- Job: one of four uprights that carry a robot arm's deck plate inside a cabinet.
- Datum: the arm's vertical axis, with heights from the floor. The columns stand at x = ±115, y = ±190 mm.
- Below: an 8 mm floor plate, top face at 68 mm. Above: a 20 mm deck plate, underside at 831 mm. Each plate has an 8 mm vent hole on the column's centre, and the two must connect.
- Room: side walls at y = ±248; a hatch of 176 mm diameter round the arm's axis stays free.
- Load on the group of four: 1140 N m of tilt in any direction, 1140 N m of twist about the vertical, and about 1 kN of weight.
- The side walls brace the deck too, but don't count on them.
- Indoors, dusty, wiped down. Neighbours are stainless.
- 1600 a year.

The plates are 763 mm apart, so the column is a 763 mm length of square tube, sawn square at both ends and welded to the plates. Nothing else is cut into it. It is 304 like its neighbours, so the seams match and need no paint.

Tilt over the short spacing gives 1140 / 0.23 / 2 = 2.5 kN a column, which is under 5 MPa with the weight, even for a tilt over the diagonal. Twist decides the section. At 222 mm from the axis each column takes 1140 / 0.222 / 4 = 1.3 kN sideways, and with both ends fixed that bends it by 490 N m. A 60 × 60 tube with a 3 mm wall then sees about 54 MPa at its corners, without any help from the walls. A hollow section also connects the two vent holes.

CAD program (build123d, mm):

```python
"""Column, drawn about its own axis; z = 0 is its lower end, on the floor plate's top face."""

from build123d import *

DECK_Z = 850  # mounting face over the floor
SHEET = 2
DECK_SKIM = 1
TOP_Z = DECK_Z + DECK_SKIM + SHEET
FLOOR_Z, FLOOR_T = 60, 8
SILL_Z = FLOOR_Z + FLOOR_T
DECK_T = 20
POST = 60
POST_WALL = 3
DECK_UNDER = TOP_Z - SHEET - DECK_T
POST_L = DECK_UNDER - SILL_Z

with BuildPart() as part:
    with BuildSketch():
        RectangleRounded(POST, POST, 2 * POST_WALL)
        RectangleRounded(POST - 2 * POST_WALL, POST - 2 * POST_WALL, POST_WALL, mode=Mode.SUBTRACT)
    extrude(amount=POST_L)

result = part.part
```
